- A fixed pivot for a toothed crank in a robot claw.
- Datum: top face of the claw plate. The plate is 2 mm thick and has a 5.00 mm reamed hole, which sets the gears' 27 mm centre distance.
- Crank: 2.5 mm thick, 5.00 mm bore, its underside 3 mm above the plate. It swings 80° and must stay free when everything is tight.
- Clamping: an M3 screw from below and a lock nut on top, each on a washer 7 mm across.
- Radial load: about 50 N while gripping, 260 N if the drive stalls with the claw shut.
- No lubrication in service; dry indoor air.
- 2,000 a year.

The crank has to run freely beside a tight screw, so the bush takes the clamping force and the crank only turns round it. It is turned from brass C360, which runs well dry against aluminium. At stall the pressure is 260/(4.96 × 2.5) = 21 MPa.

A 7 mm shoulder, 3 mm high, sets the crank's level. Above it the 4.96 mm journal is 2.75 mm long for the 2.5 mm crank, so the top washer lands on brass and leaves 0.25 mm of float.

Below the shoulder a 4.96 mm pilot enters the plate. It is 1.8 mm long, shorter than the plate is thick, so the lower washer clamps the plate and doesn't bottom on the pilot.

Journal, shoulder and bore are cut in one chucking, and the pilot with the journal held in the collet, which keeps both on one axis. The 3.1 mm bore fits the M3 screw closely and leaves a 0.93 mm wall.

The model, in CadQuery:

```python
"""Crank bush."""

import cadquery as cq

CHAMFER = 0.3
M3_SLIDE = 3.1
CRANK_T = 2.5
CRANK_Z = 3
BUSH_D = 5
BUSH_SHOULDER = 7
BUSH_PLAY = 0.04
BUSH_FLOAT = 0.25
BUSH_PILOT = 1.8
BUSH_L = CRANK_Z + CRANK_T + BUSH_FLOAT

result = (
    cq.Workplane("XY")
    .circle(BUSH_SHOULDER / 2)
    .extrude(CRANK_Z)
    .faces(">Z")
    .workplane()
    .circle((BUSH_D - BUSH_PLAY) / 2)
    .extrude(BUSH_L - CRANK_Z)
    .faces("<Z")
    .workplane()
    .circle((BUSH_D - BUSH_PLAY) / 2)
    .extrude(BUSH_PILOT)
    .faces("<Z or >Z")
    .edges()
    .chamfer(CHAMFER)
    .faces(">Z")
    .workplane()
    .hole(M3_SLIDE)
)
```
